The apron of a folding machine hangs on a pin at each end. One design must serve both ends, 120 a year. Positions count from the middle of the apron's arm, outward positive.

- Arm: 40 mm thick, bore 50 mm; an M16 set screw points at the pin over the arm's middle.
- Spherical bearings with a 50 mm bore: inner rings from −65 to −30 mm and from 60 to 95 mm.
- The inner bearing's housing is closed off at −75 mm.
- At the right end an angle dial's hub sits on the pin from 112 to 130 mm; nothing may reach further.
- Load: 110 kN from the sheet and 44 kN from the cylinder, at worst in line.
- The pin turns with the apron through 120°, 400 folds a day.
- It goes in from outside, through both bearings, and must come out the same way.

At worst 110 + 44 = 154 kN pulls on the arm between two bearings 125 mm apart. As a point load that bends the pin with 154 kN × 47.5 × 77.5/125 mm = 4.5 kN m, about 390 MPa at its weakest section, the flat. Structural steel this thick yields at 335 MPa, so the pin is 42CrMo4, turned, induction-hardened where the bearings sit, and ground.

It has one diameter, 49.98 mm, from end to end, because it must slide through both bearings and the arm. The inner end tapers over 4 mm to find the bores; this taper lies beyond the bearing ring, which keeps its full seat.

The set screw bears on a flat 2 mm deep and 20 mm long. That makes the pin turn with the apron and stops it from wandering out. The length of 200 mm gives the dial's hub 18 mm to sit on. An M12 thread in the outer end takes a puller.

CAD program (build123d, mm):

```python
"""Hinge pin. Turns with the apron: a set screw bears on its flat. Origin in its inner end, z outward; the arm's middle is at z = 70."""

from build123d import *

UP = (0, 0, 1)
DOWN = (0, 0, -1)
SLIP = 0.02
PITCH = {3: 0.5, 4: 0.7, 5: 0.8, 6: 1, 8: 1.25, 10: 1.5, 12: 1.75, 16: 2, 20: 2.5}
G14, G38, G34 = 13.16, 16.66, 26.44  # pipe threads, ISO 228
G_PITCH = {G14: 1.337, G38: 1.337, G34: 1.814}
CORE = {3: 2.5, 4: 3.3, 5: 4.2, 6: 5, 8: 6.8, 10: 8.5, 12: 10.2, 16: 14, 20: 17.5, G14: 11.8, G38: 15.25, G34: 24.6}  # tap drills
HINGE_D = 50
HINGE_PIN_X, HINGE_FLAT, HINGE_FLAT_W = (1640, 1840), HINGE_D / 2 - 2, 20
APRON_HALF = 1690
LEVER_T = 40
LEVER_X = APRON_HALF + LEVER_T / 2


def at(point, way=UP, across=None):
    """A place whose z points along way, and whose x along across."""
    return Plane(point, x_dir=across, z_dir=way).location


def both(size):
    return (-size / 2, size / 2)


def outline(plane, corners):
    """A polygon on a plane; a third number rounds that corner."""
    points = [c[:2] for c in corners]
    clockwise = sum(a[0] * b[1] - a[1] * b[0] for a, b in zip(points, points[1:] + points[:1])) < 0
    with BuildSketch(plane) as shape:
        Polygon(*(points[::-1] if clockwise else points), align=None)
        for u, v, r in (c for c in corners if len(c) == 3):
            fillet(shape.vertices().sort_by_distance((u, v, 0))[0], r)
    return shape.sketch


def block(x, y, z, mode=Mode.ADD):
    with Locations((min(x), min(y), min(z))):
        Box(abs(x[1] - x[0]), abs(y[1] - y[0]), abs(z[1] - z[0]), align=Align.MIN, mode=mode)


def pocket(x, y, z):
    block(x, y, z, Mode.SUBTRACT)


def boss(d, places, way, length, mode=Mode.ADD):
    with Locations(*[at(p, way) for p in places]):
        Cylinder(d / 2, length, align=(Align.CENTER, Align.CENTER, Align.MIN), mode=mode)


def drill(d, places, way, depth):
    boss(d, places, way, depth, Mode.SUBTRACT)


def tap(d, places, way, depth):
    """A blind thread, drilled three pitches deeper."""
    drill(d, places, way, depth)
    drill(CORE[d], places, way, depth + round(3 * {**PITCH, **G_PITCH}[d]))


def turn(profile, mode=Mode.ADD):
    """Revolves (radius, z) corners about z."""
    revolve(outline(Plane.XZ, profile), Axis.Z, mode=mode)


length, r, flat = HINGE_PIN_X[1] - HINGE_PIN_X[0], (HINGE_D - SLIP) / 2, LEVER_X - HINGE_PIN_X[0]
with BuildPart() as p:
    turn([(0, 0), (r - 1.5, 0), (r, 4), (r, length - 1), (r - 1, length), (0, length)])
    pocket((HINGE_FLAT, r), both(HINGE_D), (flat - HINGE_FLAT_W / 2, flat + HINGE_FLAT_W / 2))
    tap(12, [(0, 0, length)], DOWN, 20)  # for a puller

result = p.part
```
